A landing leg that keeps a drone's camera off the ground and carries an aerial. Two per craft, 100,000 a year.

Datum: the motor's axis, x outward, z = 0 at the underside of its cup. In mm.

- The ground is at z -30. A hard landing pushes up on the tip with 20 N.
- The cup's wall is 12.3 in radius at z 0, leans in by 1° toward its top and is 15.9 high, with a slot through it, open below and 6.7 wide at its top.
- Inside, a 3.9 diameter screw boss comes down at x 7.6 and ends at z 4.0. A cover presses up from z 2.5. One 1.7 mm screw passes through both.
- The cup's ceiling is at z 7.7.
- Strip aerial: 18 x 2.6 x 0.4, upright below the cup, on the side toward the motor. It must not be screened.
- Rotor blades turn above the cup. Grass, sun and knocks.

An aerial on the leg rules out metal, and a thin leg that takes knocks rules out a soft plastic. Glass-filled nylon lets radio through and stays stiff at this size.

The blade is 43 mm long. It is widest at its waist, z 2.5, at 8.6 mm, where it joins the cup, and tapers to 3.9 mm at the tip. Above the waist it runs up the outside of the cup's wall to z 13, so when a knock drives the tip outward, the blade's top can lean on the wall, once it has closed a gap of 0.4 mm. A knock inward swings the blade away from the wall, and the screw alone holds it. With 20 N inward at the tip, 32.5 mm below the tongue, and the boss's edge 1.9 mm from the screw's axis, the screw is pulled with 20 x 32.5 / 1.9 = about 340 N. That is a weak spot: try it with the real cover, boss and screw before the mould is cut. The blade's top is bevelled.

A tongue 6.6 mm wide and 1.5 mm thick goes in through the slot and fills the space between cover and boss. Two cheeks on it, 1.2 mm thick, stand either side of the boss with 4.2 mm between them, so one screw is enough to keep the leg from turning.

A shallow groove in the back takes the aerial. The mould parts at the waist, the widest level, so the leg needs no slide.

The part in CadQuery (millimetres):

```python
"""Leg. The front leg, placed from the motor's axis and the underside of the cup, which the names below call the pod. Its tongue goes into the cup with a cheek on each side of the screw's boss, and its back has a groove for the antenna."""

import cadquery as cq

WALL = 1.2
PIN_DRAFT = 0.6
PLAY = 0.1
SCREW_HOLE = 1.9
POD_DECK = 8.9
POD_SCREW_R = 7.6
LEG_ROWS = [(-30, 13.4, 15.3, 3.9), (2.5, 12.35, 16, 8.6), (13, 12.5, 15.6, 7.8)]  # (z, inner, outer, width)
TONGUE_WIDTH, TONGUE_T, CHEEK_T, ANTENNA = 6.6, 1.5, 1.2, (0.4, 2.6, 18)


def section(z, inner, outer, width):
    flank = inner + (outer - inner) * 0.6
    return (
        cq.Workplane("XY", origin=(0, 0, z))
        .moveTo(flank, -width / 2)
        .lineTo(inner, -width / 2)
        .lineTo(inner, width / 2)
        .lineTo(flank, width / 2)
        .threePointArc((outer, 0), (flank, -width / 2))
        .close()
        .val()
    )


(tip, *_), (waist, inner, *_), (top, *_) = LEG_ROWS

leg = cq.Workplane(obj=cq.Solid.makeLoft([section(*row) for row in LEG_ROWS], True))

top_slope = (
    cq.Workplane("XZ")
    .polyline([(inner + 0.9, top + 0.1), (inner + 5, top - 3.2), (inner + 5, top + 0.1)])
    .close()
    .extrude(6, both=True)
)

groove_start, groove_end = inner - 3, inner + 1.05
groove = (
    cq.Workplane("XY", origin=((groove_start + groove_end) / 2, 0, tip))
    .rect(groove_end - groove_start, ANTENNA[1] + 1)
    .extrude(waist - tip, taper=PIN_DRAFT)
)

tongue_start, tongue_end = POD_SCREW_R - 2.4, inner + 1.5
tongue = (
    cq.Workplane("XY", origin=(tongue_start, 0, waist))
    .box(tongue_end - tongue_start, TONGUE_WIDTH, TONGUE_T, centered=(False, True, False))
    .edges("|Z")
    .fillet(1)
)

cheek_start, cheek_end = POD_SCREW_R - 1, inner + 1
cheek_y = (TONGUE_WIDTH - CHEEK_T) / 2
cheeks = (
    cq.Workplane("XY", origin=((cheek_start + cheek_end) / 2, 0, waist + TONGUE_T))
    .pushPoints([(0, cheek_y), (0, -cheek_y)])
    .rect(cheek_end - cheek_start, CHEEK_T)
    .extrude(POD_DECK - WALL - PLAY - waist - TONGUE_T, taper=PIN_DRAFT)
)

screw_hole = cq.Workplane("XY", origin=(POD_SCREW_R, 0, waist)).circle(SCREW_HOLE / 2).extrude(TONGUE_T)

result = leg.cut(top_slope).cut(groove).union(tongue).union(cheeks).cut(screw_hole)
```
